This is the turning top of a drone's outrunner motor. It joins the magnet ring, the shaft and the propeller, at about 3,900 rpm, with up to 7 N m and 190 N of lift.

Heights are from the motor's mounting face:
- The magnets' steel ring is 104 mm outside and 101 mm inside, and its top lies at 31 mm.
- The shaft has a 15.04 mm seat from 31 mm up, and a 19 mm head whose underside lies at 45 mm.
- Windings, 92 mm across, and bearing housing reach 30 mm and stand still. The magnets in the ring end at 26.5 mm.
- The propeller's plate sits at 47 mm, centred on the shaft's head. Four M4 screws on a 30 mm circle reach 6.3 mm below that. Two 12 mm bosses under the plate, 38 mm from the axis, reach down to 42.5 mm.
- The windings need cooling air, but rain must not fall on them.
- Each rotor is balanced by adding weight.

Six motors per craft make 1,200 a year.

Everything here runs about one axis, so the bell is turned from 6061, with the air channels milled afterwards.

Torque goes from the ring through the bell straight to the propeller's screws, and the shaft carries none of it. Its seat is bored 15 mm, a press fit of 0.04 mm. Lift pushes the bell up against the shaft's head, so it doesn't rely on that fit.

The ring is bonded to a 2.5 mm spigot. About 310 mm² of spigot take 139 N, or 0.4 MPa.

The top is closed against rain. Sixteen channels, 10 mm wide, run outward under it and leave through the rim. As the bell spins, they pump air up through the windings.

Between the 42 mm boss and the rim, a ring-shaped hollow thins the roof to 3.1 to 4.5 mm. It saves weight and holds the balancing epoxy, which can't fly off outward. The M4 threads are 11 mm deep. The underside passes the windings by 1 mm, and the roof passes the propeller's bosses by 1.2 mm.

The part in build123d (millimetres):

```python
"""Motor bell."""

import math
from build123d import *

SLIP = 0.1  # play round the shaft's head
LEAD_IN = 0.5
CAN_D, RING_BORE, RING_Z, RING_H = 104, 101, 7, 24
SHAFT_STEP = 15
SHAFT_HEAD = 19
HEAD_H = 4
BELL_Z, BELL_FOOT, BELL_ROOF, BELL_RIM, BELL_CROWN, BELL_TOP = RING_Z + RING_H, 2.5, 35.5, 40, 42, 47
BELL_BOSS, FOOT_BORE, VENTS, VENT_W, VENT_FROM = 42, 97, 16, 10, 36
BELL_HOLLOW = (21, 42, 37.5)  # radii and ceiling of a ring-shaped hollow; it takes the epoxy with which the bell is balanced
PROP_CIRCLE = 30


def polar(r, degrees, side=0):
    c, s = math.cos(math.radians(degrees)), math.sin(math.radians(degrees))
    return r * c - side * s, r * s + side * c


def outline(points, plane=Plane.XY):
    with BuildSketch(plane) as sketch:
        with BuildLine():
            Polyline(*points, close=True)
        make_face()
    return sketch.sketch


HEAD_Z = BELL_TOP - HEAD_H / 2
BELL_UPPER = [(BELL_BOSS / 2 - LEAD_IN, BELL_TOP), (BELL_BOSS / 2, BELL_TOP - LEAD_IN), (BELL_BOSS / 2, BELL_CROWN), (CAN_D / 2 - 1, BELL_RIM), (CAN_D / 2, BELL_RIM - 1)]
BELL_LOWER = [(RING_BORE / 2 - 0.02 - LEAD_IN, BELL_Z - BELL_FOOT), (RING_BORE / 2 - 0.02, BELL_Z - BELL_FOOT + LEAD_IN), (RING_BORE / 2 - 0.02, BELL_Z), (CAN_D / 2, BELL_Z)]
BELL_RECESS = [(FOOT_BORE / 2, BELL_Z - BELL_FOOT), (FOOT_BORE / 2, BELL_Z), (SHAFT_STEP / 2, BELL_Z)]
BELL_SEAT = [((SHAFT_HEAD + SLIP) / 2, BELL_TOP), ((SHAFT_HEAD + SLIP) / 2, HEAD_Z), (SHAFT_STEP / 2 + LEAD_IN, HEAD_Z), (SHAFT_STEP / 2, HEAD_Z - LEAD_IN)]
PROP_SCREWS = [polar(PROP_CIRCLE / 2, 45 + 90 * k) for k in range(4)]
PROP_TAPPED = 11

with BuildPart() as bell:
    revolve(outline(BELL_UPPER + BELL_LOWER[::-1] + BELL_RECESS + BELL_SEAT[::-1], Plane.XZ), Axis.Z)
    with BuildSketch(Plane.XY.offset(BELL_ROOF)):
        with PolarLocations(VENT_FROM + CAN_D / 8, VENTS):
            SlotCenterToCenter(CAN_D / 4, VENT_W)  # these channels pump air out of the rim
    extrude(amount=-BELL_ROOF, mode=Mode.SUBTRACT)
    with BuildSketch(Plane.XY.offset(BELL_HOLLOW[2])):
        Circle(BELL_HOLLOW[1])
        Circle(BELL_HOLLOW[0], mode=Mode.SUBTRACT)
    extrude(amount=-BELL_ROOF, mode=Mode.SUBTRACT)
    with Locations(*[(x, y, BELL_TOP) for x, y in PROP_SCREWS]):
        Hole(4 / 2, PROP_TAPPED)  # M4

result = bell.part
```
